A glue valve shuts when its steel stem is drawn up against this piece. The stem is 4 mm in diameter and widens downwards in a 90 degree cone to 7 mm; when shut, the cone begins 1.1 mm below the flat face of the valve body. That face has a 4.8 mm glue passage in its middle and lies at the end of an 11 mm bore. From below, a cap presses with a rim 8 to 10.6 mm in diameter, standing 2.5 mm from the face. Air and spring pull the stem up with 153 N, and it must seal glue at 0.66 MPa without scratching the stem. It is a wear part, 200 a year for new machines.

The stem needs something softer than itself that still keeps its shape. A 1 mm deep cone at 90 degrees, opening from 4.8 to 6.8 mm, gives 18 mm² of contact, seen along the stem. Under 153 N that is about 8 MPa. PTFE would creep under it, so I use acetal.

The bore equals the body's 4.8 mm passage. The body therefore backs the disc right up to its inner edge, and the stem cannot bend an unsupported lip upwards.

It is turned from rod, 10.9 mm in diameter for a loose fit in the 11 mm bore and 2.5 mm thick to fill the gap to the cap. The sealing cone is cut last. A small chamfer on the upper edge clears the corner of the bore.

CAD program (build123d, mm):

```python
"""Valve seat. z = 0 is its lower face, on the cap's rim; the valve body's flat face lies at z = 2.5."""

from collections import namedtuple
from math import hypot
from build123d import *

BREAK = 0.3  # lead-in on small pieces
Thread = namedtuple("Thread", "d pitch core clear")
M12F = Thread(12, 1, 11, 12.4)


def contour(*corners, bore=False):
    """A turned outline from bottom to top as (diameter, z); a third number chamfers that corner."""
    face = 10 if bore else -10
    row = [(corners[0][0] + face, corners[0][1]), *corners, (corners[-1][0] + face, corners[-1][1])]
    points = []
    for before, (d, z, *size), after in zip(row, row[1:], row[2:]):
        for other in (before, after) if size else ():
            part = size[0] / hypot((other[0] - d) / 2, other[1] - z)
            points.append((d + (other[0] - d) * part, z + (other[1] - z) * part))
        points += [] if size else [(d, z)]
    return points


CHAMBER_D = 4.8
SEAT_T = 2.5
SEAT_CONE = 1
SEAT_BORE = CHAMBER_D
SEAT_OUT = contour((M12F.core - 0.1, 0), (M12F.core - 0.1, SEAT_T, BREAK))
SEAT_IN = contour((SEAT_BORE, 0, SEAT_CONE), (SEAT_BORE, SEAT_T), bore=True)


def half_section(outside, inside=None):
    inside = inside or [(0, outside[0][1]), (0, outside[-1][1])]
    points = list(dict.fromkeys((d / 2, 0, z) for d, z in [*outside, *reversed(inside)]))
    return Face(Wire.make_polygon(points))


outside = SEAT_OUT
inside = SEAT_IN

with BuildPart() as piece:
    revolve(half_section(outside, inside), Axis.Z)

result = piece.part
```
